The rear wheels of our robot are belt-driven from the front ones. Design the pulley, which also carries the wheel's inner bearing and passes the torque to a separate wheel hub. Four a year.

Distances run outward from the frame rail's face:
- A 15 mm washer, 1.2 thick, lies on the rail. The axle is 6 mm.
- Bearing: flanged bronze bush 6 × 8 × 6, flange 11 × 1, facing the washer with 0.1 play.
- Belt: 2GT, pitch 2, 6 wide, from 2.25 to 8.25.
- The hub's inner face is at 8.4. It is 31 across, and has a hexagon socket 14 across flats and 4.2 deep.
- The wheel's outer bearing is a second such bush, pressed in from the hub's outer side. Its inner end reaches to 10.7, inside the hexagon socket.
- The front pulley has 50 teeth and its tyre is 39 across. The rear tyre is 32.8. Both treads must run at one speed.

Peak torque here is 0.67 N m. Expect dust, and shocks from the wheel. Every gram counts.

Equal tread speed sets the teeth: 50 × 32.8 / 39 = 42. Their pitch diameter is 26.7, so the peak torque pulls the belt with 50 N, shared by about 20 teeth.

Sintered PA12 forms the small grooves and the hexagon in one piece and stands shocks. Only the bore needs reaming, right through at the bush's seat size, because the outer bush sits in the last 1.7 of the key.

The toothed width is 6.3. A flange 0.8 thick, standing 1.3 above the teeth, guides the belt on the rail's side. The hub's face does so on the other, so I leave that side open and save a flange.

The torque leaves through a hexagonal key, 4 long and 0.08 larger than its socket, so that it presses in without rattle. Over 3.5 mm of length the flats see about 6 MPa. A 0.5 chamfer starts it. Sintering scatters by about 0.2, more than this press, so try each key in its socket: file the flats if it is too tight, and bond it with epoxy if it is loose.

The bush's flange is sunk flush into the inner face. Three curved slots lighten the web from that side and leave a 1.5 floor towards the hub.

CAD program (CadQuery, mm):

```python
"""Rear pulley."""

from math import cos, pi, radians, sin
import cadquery as cq

FIT = 0.2
PRESS = 0.08
WASHER_T = 1.2
INNER_PLAY = 0.1
BUSH_D = 8
BUSH_FLANGE_D = 11
BUSH_FLANGE_T = 1
BUSH_SEAT_R = (BUSH_D - PRESS) / 2
BELT_PITCH = 2
PITCH_LINE = 0.25
GROOVE_DEPTH = 0.75
GROOVE_W = 1.2
REAR_TEETH = 42
PULLEY_W = (2.1, 8.4)
FLANGE_RISE = 1.3
KEY_AF, KEY_L = 14, 4


def polar(r, angle, centre=(0, 0)):
    return centre[0] + r * cos(radians(angle)), centre[1] + r * sin(radians(angle))


def kidneys(inner, outer, start, span):
    """Three lightening slots."""
    middle, half = (inner + outer) / 2, (outer - inner) / 2
    s = cq.Workplane("XY")
    for k in range(3):
        a = start + 120 * k
        low, high = a - span / 2, a + span / 2
        s = (
            s.moveTo(*polar(outer, low))
            .threePointArc(polar(outer, a), polar(outer, high))
            .threePointArc(polar(half, high + 90, polar(middle, high)), polar(inner, high))
            .threePointArc(polar(inner, a), polar(inner, low))
            .threePointArc(polar(half, low - 90, polar(middle, low)), polar(outer, low))
            .close()
        )
    return s


def pulley_radius(teeth):
    return teeth * BELT_PITCH / (2 * pi) - PITCH_LINE


teeth = REAR_TEETH

r, start, end = pulley_radius(teeth), WASHER_T + INNER_PLAY, PULLEY_W[1]

pulley = (
    cq.Workplane("XY", origin=(0, 0, PULLEY_W[0]))
    .circle(r)
    .extrude(PULLEY_W[1] - PULLEY_W[0])
)
grooves = (
    cq.Workplane("XY", origin=(0, 0, PULLEY_W[0]))
    .polarArray(r, 0, 360, teeth)
    .slot2D(2 * GROOVE_DEPTH, GROOVE_W)
    .extrude(PULLEY_W[1] - PULLEY_W[0])
)
flange = (
    cq.Workplane("XY", origin=(0, 0, start))
    .circle(r + FLANGE_RISE)
    .extrude(PULLEY_W[0] - start)
)
key = (
    cq.Workplane("XY", origin=(0, 0, end))
    .polygon(6, (KEY_AF + PRESS) / cos(pi / 6))
    .extrude(KEY_L)
    .faces(">Z")
    .edges()
    .chamfer(0.5)
)

result = (
    pulley.cut(grooves)
    .union(flange)
    .union(key)
    .faces("<Z")
    .workplane(origin=(0, 0, start))
    .cboreHole(2 * BUSH_SEAT_R, BUSH_FLANGE_D + 2 * FIT, BUSH_FLANGE_T)
    .cut(kidneys(BUSH_FLANGE_D / 2 + 1.7, r - GROOVE_DEPTH - 1.8, 30, 72).extrude(end - 1.5))
)
```
